This part closes the back of an 80 mm servo motor, carries the rear bearing and holds the encoder: 20,000 a year, IP65, near 100 °C.

Levels are from the mounting face, in mm:
- Housing: rear face at 96.5, bore 75, 80 square, corners hollowed at radius 5.5 round (±31.8, ±31.8). Four M4 x 12 screws at (-21, 35.5) and every 90 degrees; threads 10 deep.
- Bearing: 35 across, from 90 to 101, free to slide, pushed forward by a wave washer 1 high. It carries 124 N radially.
- Shaft tail: 8 mm across, it passes through the middle to level 108.5. A 12 mm hub turns on it from 105.5 to 115.5.
- Encoder board: front face at 117.5, three M3 screws at radius 15, at 30, 150 and 270 degrees.
- Cover: its gasket lies on your rear face at 104.5 and spans the M4 heads. M3 screws at (±24, ±24) reach in 6 mm.
- An earth lug needs a bare M3 seat inside, at (31, 0).

Posts, ribs and a bearing hub on one plate call for a die casting in A380. Spigot, bearing seat and threads are then machined.

The spigot is 74.97 mm across and 5 mm long. Its groove, 1.2 mm deep, squeezes an O-ring of 1.5 mm cord by 20%. The bearing's bore ends at level 102, which leaves 1 mm for the washer and 2.5 mm of metal behind it.

The gasket spans the M4 heads, so they must not touch it. Their seats are at level 100, the heads are 4 mm high, and they end 0.5 mm under the rear face. The 3.5 mm below each head lies flat on the housing and is only compressed. The screws then reach 8.5 mm into their threads.

The web is just 3.5 mm thick, too thin for blind threads. Ribs 7.5 mm wide on its inner side carry those of the cover and the earth screw. Three drafted posts, 13 mm high, hold the encoder board.

The part in CadQuery (millimetres):

```python
"""Middle rear shield."""

import cadquery as cq
from math import cos, radians, sin, sqrt, tan

side = 80  # flange square
plate = 9  # flange thickness
pcd = 90
bolt_hole = 7
relief = 5.5  # room round the mounting bolts, along the body
tie = (-21, 35.5)  # place of one of the four screws in each end of the housing
tie_m = 4
rear = (6202, 15, 35, 11)  # bearing: number, bore, outside, width
rear_z = 90
stator = 75
housing_end = 96.5
back = 104.5  # rear face of the rear shield
cover_m = 3
cover_screws = ((24, 24), (-24, 24), (-24, -24), (24, -24))

CAP_HEAD = {3: 5.5, 4: 7}  # ISO 4762
CLEAR = {3: 3.4, 4: 4.5}
PITCH = {3: 0.5, 4: 0.7}
STOCK = 0.5  # on cast faces that are machined
DRAFT_OUT = 1.5
DRAFT_IN = 3
LEAD_IN = 0.5
FIT = 0.03  # play of a spigot
SPIGOT, SPIGOT_WALL, WEB = 5, 3.5, 4.5
GROOVE_W = 2
GROOVE_H = 1.2
GROOVE_AT = 1.5
HUB_WALL = 3.5
RIB_W = 4
WAVE_T = 1  # wave washer as fitted
SHORT_THREAD, EARTH_THREAD = 5.5, 6.5  # depths of M3 threads
SPOT_FACE = (8, 0.3)
HUB = (12, 10, 3, 1.5)  # magnet hub: outside, length, pilot depth, web
POST_R = 15
POST_D = 6.5
POST_H = 13
POST_ANGLE = 30

half = side / 2
bolt = pcd / 2 / sqrt(2)
rear_end = rear_z + rear[3]
notch = CAP_HEAD[tie_m] + 1.2
notch_h = tie_m + 0.5
earth = (stator / 2 - 6.5, 0)


def slope(angle, height):
    return tan(radians(angle)) * height


def polar(r, angle):
    return r * cos(radians(angle)), r * sin(radians(angle))


def fourfold(x, y):
    return [(x, y), (-y, x), (-x, -y), (y, -x)]


def three(r, angle):
    return [polar(r, angle + 120 * k) for k in range(3)]


def level(z):
    return cq.Workplane("XY", origin=(0, 0, z))


def turned(points, at=(0, 0, 0)):
    """Half a section (r, z), revolved about z."""
    return cq.Workplane("XZ", origin=at).polyline(points).close().revolve(360, (0, 0, 0), (0, 1, 0))


UP, DOWN = 1, -1


def tapped(at, way, m, depth):
    """A blind tapped hole: the thread at its major diameter, then the tap drill and its point."""
    drill, full = (m - PITCH[m]) / 2, depth + 2 * PITCH[m]
    points = [(0, 0), (m / 2, 0), (m / 2, depth), (drill, depth), (drill, full), (0, full + drill / tan(radians(70)))]
    return turned([(r, way * z) for r, z in points], at)


def body_plan(z):
    """The body's section: a square whose corners leave room for the mounting bolts."""
    near, r = bolt - relief, 1
    mid = r / sqrt(2)
    quarter = [
        (half - r + mid, near - r + mid), (half - r, near),
        (bolt, near),
        (bolt - relief / sqrt(2), bolt - relief / sqrt(2)), (near, bolt),
        (near, half - r),
        (near - r + mid, half - r + mid), (near - r, half),
    ]
    start = fourfold(half, near - r)
    turns = [fourfold(*p) for p in quarter]
    plan = level(z).moveTo(*start[0])
    for k in range(4):
        a, b, c, d, e, f, g, h = (p[k] for p in turns)
        if k:
            plan = plan.lineTo(*start[k])
        plan = plan.threePointArc(a, b).lineTo(*c).threePointArc(d, e).lineTo(*f).threePointArc(g, h)
    return plan.close()


# the cover's gasket lies over the screw heads, so they are sunk below the rear face
shield_notch = min(housing_end + plate - notch_h, back - notch_h)
cover_thread = 2 * cover_m + 1.2

# casting
parting, end, floor, mouth = housing_end - STOCK, housing_end - SPIGOT - STOCK, back - WEB + 1, rear_z - 1
spigot, ring, seat, hole = stator / 2 + 0.3, stator / 2 - SPIGOT_WALL, rear[2] / 2, HUB[0] / 2 + 1.5
hub, boss = seat + HUB_WALL - 0.5, housing_end - SPIGOT + 0.5

casting = body_plan(parting).extrude(back - parting, taper=DRAFT_OUT)

# seats of the four screw heads, open to the side
wider = 2 * slope(DRAFT_IN, back - shield_notch)
head_seat = (
    cq.Workplane("XY", origin=(tie[0], tie[1] + notch / 2, shield_notch))
    .slot2D(2 * notch, notch, 90)
    .workplane(offset=back - shield_notch)
    .slot2D(2 * notch + wider, notch + wider, 90)
    .loft(ruled=True)
)
for k in range(4):
    casting = casting.cut(head_seat.rotate((0, 0, 0), (0, 0, 1), 90 * k))

casting = casting.cut(level(parting).circle((stator - 1) / 2).extrude(back - parting))
shell = (
    turned([
        (hole, back), (spigot - 0.5, back), (spigot - 0.5, parting), (spigot + 0.2, parting), (spigot, end),
        (ring + slope(DRAFT_IN, floor - end), end), (ring, floor),
        (hub + slope(DRAFT_IN, floor - mouth), floor), (hub, mouth), (seat - 0.2, mouth),
        (seat - 0.75, rear_end + WAVE_T - STOCK), (hole + 0.2, rear_end + WAVE_T - STOCK),
    ])
    .edges("%CIRCLE")
    .filter(lambda e: abs(e.Center().z - floor) < 0.01)
    .fillet(0.8)
)
casting = casting.union(shell)

# ribs that carry the threads of the cover's screws and the earth screw
r0, r1 = hub - 1, ring + 1.5
rib = (
    cq.Workplane(cq.Plane(origin=(0, 0, floor + 1), xDir=(1, 0, 0), normal=(0, 0, -1)))
    .center((r0 + r1) / 2, 0)
    .rect(r1 - r0, RIB_W + 3.5)
    .extrude(floor + 1 - boss, taper=DRAFT_IN)
)
for angle in (45, 135, 225, 315, 0):
    casting = casting.union(rib.rotate((0, 0, 0), (0, 0, 1), angle))

posts = level(back).pushPoints(three(POST_R, POST_ANGLE)).circle((POST_D + 0.5) / 2).extrude(POST_H, taper=DRAFT_OUT)
casting = casting.union(posts)

# seating face and spigot
r, tip = (stator - FIT) / 2, housing_end - SPIGOT
rim = pcd / 2 + bolt_hole + 6
part = casting.cut(turned([
    (ring - 1, tip), (r - LEAD_IN, tip), (r, tip + LEAD_IN), (r, housing_end), (rim, housing_end),
    (rim, tip - 2), (ring - 1, tip - 2),
]))

# the O-ring's groove
root, z1 = stator / 2 - GROOVE_H, housing_end - GROOVE_AT
z0 = z1 - GROOVE_W
part = part.cut(turned([(root, z0), (stator / 2, z0), (stator / 2, z1), (root, z1)]))

# bearing seat
part = part.cut(turned([
    (seat + LEAD_IN, mouth), (seat, mouth + LEAD_IN), (seat, rear_end + WAVE_T), (0, rear_end + WAVE_T), (0, mouth),
]))

part = part.cut(level(housing_end).pushPoints(fourfold(*tie)).circle(CLEAR[tie_m] / 2).extrude(back - housing_end))
for x, y in cover_screws:
    part = part.cut(tapped((x, y, back), DOWN, cover_m, cover_thread))
for x, y in three(POST_R, POST_ANGLE):
    part = part.cut(tapped((x, y, back + POST_H), DOWN, 3, SHORT_THREAD))

# the spot face of the earth lug
earth_z = boss + SPOT_FACE[1]
part = part.cut(level(earth_z - 1).center(*earth).circle(SPOT_FACE[0] / 2).extrude(1))
part = part.cut(tapped((*earth, earth_z), UP, 3, EARTH_THREAD))

result = part
```
